Grippers are bolted to the last axis of a palletizing robot through a flange. It must join the reducer's output to a standard tool face. The output's face is the datum, and angles count from one of the tool screws.

- Output: 128 mm across, with six M10 threads on a 104 mm circle, the first at 15°. A 10 mm pin stands 9 mm out of it at 45° on the same circle, and only fixes the angle.
- The reducer's fixed case, 205 mm across, lies 8 mm behind that face and must not be touched.
- Tool face: ISO 9409-1-125-6-M10, with six M10 on 125 mm, a recess of 80 H7, and a 10 H7 hole at 30° on the same circle. It may stand up to 50 mm from the datum.
- Load: 1,275 N hanging, 1,000 N m of peak torque.
- Bare metal must not rust in a damp hall.
- 200 a year.

The flange has to run true, so both centring recesses are turned: 128 mm and 4 mm deep over the output's rim, and 80 mm and 6 mm deep in the tool face. The rim still clears the fixed case by 4 mm. The pin gets a hole 10 mm deep and does not have to centre anything.

Six M10 screws hold it. At 45 kN each and a friction of 0.12 they carry 6 x 45 x 0.12 x 52 = 1,680 N m, above the peak of 1,000. Their heads are sunk 22 mm, which leaves 20 mm to clamp and keeps the tool face flat.

The two screw circles nearly touch. The 15° offset leaves about 4 mm between each counterbore and the nearest tool thread or dowel hole.

The tool face stands 42 mm from the datum. A neck of 146 mm between the two rims saves weight and leaves 5.5 mm outside the tool threads. C45 gives durable threads for frequent gripper changes, and zinc plating keeps off rust.

The model, in build123d:

```python
"""Tool flange."""

import math
from collections import namedtuple
from build123d import *

LEAD_IN = 1
EDGE_BREAK = 0.4
PITCH = {3: 0.5, 4: 0.7, 5: 0.8, 6: 1, 8: 1.25, 10: 1.5, 12: 1.75, 16: 2, 20: 2.5, 24: 3}
CLEARANCE = {3: 3.4, 4: 4.5, 5: 5.5, 6: 6.6, 8: 9, 10: 11, 12: 13.5, 16: 17.5, 20: 22, 24: 25}
COUNTERBORE = {8: 15, 10: 18, 12: 20, 16: 26}
TOOL_FLANGE_D, TOOL_FLANGE_H, TOOL_PCD, TOOL_RECESS = 180, 42, 125, 80  # face to ISO 9409-1-125-6-M10
Reducer = namedtuple("Reducer", "name length flange_d flange pilot tail out_d head back race pcd count screw notch outputs module sun wheel gears pins kg")
WRIST = Reducer("Wrist", 68, 205, (8, 53), 160, 160, 128, 20, 56, (120, 140, 9), 188, 16, 8, 22,
                [(10, 104, range(15, 360, 60))], 1.25, 20, 40, (58, 67), 40, 10)
HERE = Location()
FLIP = Rot(180, 0, 0)
Hub = namedtuple("Hub", "x y r")


def polar(r, angle, about=(0, 0)):
    return about[0] + r * math.cos(math.radians(angle)), about[1] + r * math.sin(math.radians(angle))


def up(z):
    return Pos(0, 0, z)


def turn(angle):
    return Rot(0, 0, angle)


def circle_of(frame, pcd, angles, start=0):
    """Places on a bolt circle: at the given angles, or so many evenly spaced."""
    angles = [start + 360 * k / angles for k in range(angles)] if isinstance(angles, int) else angles
    return [frame * Pos(*polar(pcd / 2, a)) for a in angles]


def raised(places, z):
    return [p * up(z) for p in places]


def outline(*nodes):
    """A face drawn anticlockwise round hubs, Hub(x, y, r), and through corners, (x, y, blend radius)."""
    legs = []
    for a, b in zip(nodes, nodes[1:] + nodes[:1]):
        ra, rb = (n.r if isinstance(n, Hub) else 0 for n in (a, b))
        outward = math.degrees(math.atan2(b[1] - a[1], b[0] - a[0]) - math.acos((ra - rb) / math.dist(a[:2], b[:2])))
        legs.append([Vector(polar(ra, outward, a)), Vector(polar(rb, outward, b)), Vector(polar(1, outward + 90))])
    for k, node in enumerate(nodes):
        if not isinstance(node, Hub):
            back = node[2] * math.tan(math.radians(legs[k - 1][2].get_angle(legs[k][2])) / 2)
            legs[k - 1][1] -= legs[k - 1][2] * back
            legs[k][0] += legs[k][2] * back
    with BuildSketch() as sketch:
        with BuildLine():
            for k, node in enumerate(nodes):
                if node[2]:
                    TangentArc(legs[k - 1][1], legs[k][0], tangent=legs[k - 1][2])
                Line(legs[k][0], legs[k][1])
        make_face()
    return sketch.face()


def oblong(x0, x1, y0, y1, r):
    return outline((x0, y0, r), (x1, y0, r), (x1, y1, r), (x0, y1, r))


def prism(face, low, high):
    return Solid.extrude(up(low) * face, (0, 0, high - low))


Turned = namedtuple("Turned", "start outer inner nose funnel lean", defaults=[(), 0, 0, 0])


def contour(shape, inside=False):
    """The (radius, Z) points along one side of a turned piece, with a lead-in chamfer on every free edge."""
    steps = (shape.inner or [(0, shape.outer[-1][1])]) if inside else shape.outer
    sign, start, points = -1 if inside else 1, shape.start, []
    sizes = [-math.inf, *(sign * d / 2 for d, _ in steps), -math.inf]
    groove = [0 < k <= len(steps) and sizes[k - 1] > sizes[k] < sizes[k + 1] for k in range(len(sizes))]
    for k, (d, end) in enumerate(steps, 1):
        sharp = lambda n: groove[n] or not d or sizes[k] - sizes[n] < 2 or (inside and d < 25 and 0 < n <= len(steps))  # so is a screw's hole under a floor
        first, last = (0 if sharp(n) else LEAD_IN / (2 if end - start < 4 else 1) for n in (k - 1, k + 1))
        if shape.nose and not inside and sizes[k] == max(sizes):
            last = 0
        if shape.funnel and inside and k == len(steps):
            last = shape.funnel
        if shape.lean and k > 1 and 0 < (rise := (d - steps[k - 2][0]) / 2) < 2:
            start += rise / math.tan(math.radians(shape.lean))
        points += [(d / 2 - sign * first, start)] * bool(first) + [(d / 2, start + first), (d / 2, end - last)] + [(d / 2 - sign * last, end)] * bool(last)
        start = end
    return points


def revolved(*points, nose=0):
    with BuildPart() as solid:
        with BuildSketch(Plane.XZ) as section:
            Polygon(*points, align=None)
            if nose:
                fillet(section.vertices().group_by(Axis.X)[-1].sort_by(Axis.Y)[-1], nose)
        revolve(axis=Axis.Z)
    return solid.part


def turned(shape):
    return revolved(*contour(shape), *contour(shape, inside=True)[::-1], nose=shape.nose)


Cut = namedtuple("Cut", "kind places d depth thread pitch sink length", defaults=[0, 0, 0, 0])


def listed(places):
    return places if isinstance(places, list) else [places]


def drilled(places, d, depth):
    return Cut("drill", listed(places), d, depth)


def reamed(places, d, depth):
    return Cut("ream", listed(places), d, depth, sink=0.5)


def tapped(places, m, depth, pitch=None, hole=None):
    pitch = pitch or PITCH[m]
    return Cut("tap", listed(places), m, hole or depth + 3 * pitch, depth, pitch)


def counterbored(places, m, depth, sunk=None):
    return [drilled(places, CLEARANCE[m], depth), Cut("counterbore", listed(places), COUNTERBORE[m], sunk or m + 1)]


def cutter(cut):
    """The room that one feature takes out."""
    r = cut.d / 2
    if cut.kind == "strip":
        return prism(oblong(-cut.length / 2, cut.length / 2, -r, r, 10), 0, cut.depth)
    if cut.kind == "face":
        return revolved((0, 0), (r, 0), (r, cut.depth), (0, cut.depth))
    mouth = [(r, -cut.sink), (r + cut.sink, 0)] if cut.sink else [(r, 0)]
    if cut.kind == "tap":
        core = round(cut.d - cut.pitch + 0.01, 1) / 2
        return revolved((0, -cut.depth), (core, -cut.depth), (core, -cut.thread), (r, -cut.thread), *mouth, (0, 0))
    return revolved((0, -cut.depth), (r, -cut.depth), *mouth, (0, 0))


def machined(blank, cuts):
    with BuildPart() as piece:
        add(blank)
        for kinds in (("face", "strip"), ("bore",), ("counterbore",), ("drill", "ream", "tap")):
            tools = [place * tool for cut in cuts if cut.kind in kinds for tool in [cutter(cut)] for place in cut.places]
            if tools:
                add(tools, mode=Mode.SUBTRACT)
    return piece.part


def engaged(m):
    """Depth of a tapped hole that takes 1.5 diameters of screw."""
    return round(1.5 * m + 2.5 * PITCH[m] + 1)


FLANGE_NECK_Z = (10, 30)
TOOL_FLANGE = Turned(-4, [(TOOL_FLANGE_D, FLANGE_NECK_Z[0]), (146, FLANGE_NECK_Z[1]), (TOOL_FLANGE_D, TOOL_FLANGE_H)],
                     [(WRIST.out_d, 0), (40, TOOL_FLANGE_H - 6), (TOOL_RECESS, TOOL_FLANGE_H)])
TOOL_SCREWS, TOOL_DOWEL = circle_of(HERE, TOOL_PCD, 6), Pos(*polar(TOOL_PCD / 2, 30))
FLANGE_SCREWS_SUNK = 22
CARRIER_DOWEL = turn(45) * Pos(WRIST.outputs[0][1] / 2, 0)
TOOL_FLANGE_CUTS = [*counterbored(circle_of(up(TOOL_FLANGE_H), *WRIST.outputs[0][1:]), 10, TOOL_FLANGE_H + 1, FLANGE_SCREWS_SUNK),
                    tapped(raised(TOOL_SCREWS, TOOL_FLANGE_H), 10, engaged(10)), reamed(TOOL_DOWEL * up(TOOL_FLANGE_H), 10, 12), reamed(CARRIER_DOWEL * FLIP, 10, 10)]

with BuildPart() as flange:
    add(turned(TOOL_FLANGE))
    rims = flange.edges().filter_by(Plane.XY).group_by(lambda edge: edge.radius)[-1]
    chamfer([rim for rim in rims if round(rim.center().Z) in FLANGE_NECK_Z], EDGE_BREAK)

result = machined(flange.part, TOOL_FLANGE_CUTS)
```
